Two 6004 ball bearings carry a toothed belt idler on a fixed 20 mm pin. Something has to keep their inner rings apart.

Measure from the inward face of the first bearing. The second bearing's face is at 14 mm, set by the shoulder between the outer rings in the idler. The inner rings have a bore of 20 mm and flat faces out to 27 mm diameter; seals begin just beyond. An M8 screw in the pin's end clamps both rings and your part against the pin's shoulder with about 10 kN. The part doesn't turn. It is slid over the pin by hand, and the bearings are greased for life. Quantity: 120 a year.

This is a plain ring that passes 10 kN from one inner ring to the other. Its length is the sensitive size: it must equal the 14 mm between the outer rings, or tightening the screw would load the balls sideways. Both ends are turned square to the bore for the same reason.

The bore is 20.2 mm, so that it slides over the 20 mm pin without jamming. The outside is 26 mm, 1 mm less than the rings' flat faces, which keeps it off the seals. The section of 210 mm2 carries 10,000 / 210 = 48 N/mm2, so a plain steel will do.

I turn it from free-cutting 11SMnPb30 bar: it needs no strength beyond that, and bore, outside and faces come from one machine. A black finish is enough between two sealed bearings.

CAD program (CadQuery, mm):

```python
"""Idler spacer."""

import cadquery as cq

SPACER_PLAY = 0.2
# B6004 bearing
BEARING_BORE = 20
BEARING_WIDTH = 12
BEARING_RING = 27
# HTD travel belt pulley
PULLEY_W = 42
PULLEY_RIM = 2
PULLEY_X = -18
IDLER_BEARING_Z = [PULLEY_RIM - PULLEY_X, PULLEY_W - PULLEY_RIM - PULLEY_X - BEARING_WIDTH]

length = IDLER_BEARING_Z[1] - IDLER_BEARING_Z[0] - BEARING_WIDTH

# between two inner rings
result = (
    cq.Workplane("XY")
    .circle((BEARING_RING - 1) / 2)
    .circle((BEARING_BORE + SPACER_PLAY) / 2)
    .extrude(length)
)
```
